- Lower half of a two-part clamp round a drone's arm, a 75 mm aluminium tube with a 1.5 mm wall that mustn't dent.
- Used both under the rotors and where the fixed arms enter the frame, so one part has to suit both places.
- Datum: tube axis, at the clamp's middle.
- Upper half: M6 threads 44 mm to each side. The bolts come from below and are tightened to 4 N m, about 3.3 kN each.
- Below, 50 mm under the axis: a plate or deck, held by M5 screws 22 mm to each side.
- Against one end face, 9 mm along the tube: an end cover or a frame rib, held by M4 screws 32 mm to each side and 41 mm below the axis.
- Worst load: the tube presses down with 1,890 N at full thrust.
- Outdoors. 320 a year.

The tube has to be gripped all round and the plate below carried square to it, so this is a solid block milled from 6061-T6 plate: 100 mm wide, 18 mm thick, with a half bore of 75 mm. The top face stops 0.5 mm short of the axis. With the same on the other half, that leaves a 1 mm gap to close on the tube.

The two bolts and the load together press on the tube with at most (2 × 3,300 + 1,890) / (75 × 18) = 6.3 MPa. Spread evenly by the bore, that puts 6.3 × 37.5 / 1.5 = 158 MPa into the tube's wall, which is 6061-T6 too and yields at about 275 MPa. Under the bore 12.5 mm of metal remains. The bolts sit close in, with 3.2 mm between their 6.6 mm holes and the tube.

The M5 threads are 11 mm deep and placed where the bore has curved away, so they stay blind. The M4 holes run right through, so the cover or rib can go on either face. That lets one part serve all 16 places.

CAD program (build123d, mm):

```python
"""Clamp cap. The lower half: the clamp bolts bear on it, and two M5 hold the plate under it.

Drawn upside down: the origin is on the tube's axis, x runs along the tube, and +z points down as fitted.
"""

from build123d import *

CLEAR = {3: 3.4, 4: 4.5, 5: 5.5, 6: 6.6, 8: 9}  # clearance holes
TUBE_D = 75
CLAMP, CLAMP_T, CLAMP_GAP, CLAMP_BOLT_Y, CLAMP_EDGE = 100, 18, 1, 44, 2
PLATE_SCREW_Y = 22
PLATE_THREAD_L = 11
CAP_SCREW_Y, CAP_SCREW_Z = 32, 41
CLAMP_BOLTS, CAP_SCREWS = [(0, -CLAMP_BOLT_Y), (0, CLAMP_BOLT_Y)], [(-CAP_SCREW_Y, CAP_SCREW_Z), (CAP_SCREW_Y, CAP_SCREW_Z)]
LOW = (Align.CENTER, Align.CENTER, Align.MIN)


def both(points):
    """The points, and the same again half a turn round the centre."""
    return [*points, *[(-x, -y) for x, y in points]]


def rod(d, z0, z1, at=(0, 0), mode=Mode.ADD):
    """Adds or cuts a round along Z in the part that is being built."""
    with Locations((*at, z0)):
        Cylinder(d / 2, z1 - z0, align=LOW, mode=mode)


def clamp_profile():
    with BuildSketch() as profile:
        with Locations((0, CLAMP_GAP / 2)):
            Rectangle(CLAMP, (CLAMP - CLAMP_GAP) / 2, align=(Align.CENTER, Align.MIN))
        fillet(profile.vertices().group_by(Axis.Y)[-1], CLAMP_EDGE)
        Circle(TUBE_D / 2, mode=Mode.SUBTRACT)
    return profile.sketch


def clamp_half(bolt_hole):
    with BuildPart() as half:
        extrude(Plane.YZ * clamp_profile(), CLAMP_T / 2, both=True)
        with Locations(*CLAMP_BOLTS):
            Hole(bolt_hole / 2)
        with Locations(Plane.YZ):
            with Locations(*CAP_SCREWS):
                Hole(2)
    return half.part


with BuildPart() as cap:
    add(clamp_half(CLEAR[6]))
    for at in both([(0, PLATE_SCREW_Y)]):
        rod(5, CLAMP / 2 - PLATE_THREAD_L, CLAMP / 2, at, Mode.SUBTRACT)
        rod(4.2, CLAMP / 2 - PLATE_THREAD_L - 2.5, CLAMP / 2, at, Mode.SUBTRACT)

result = cap.part
```
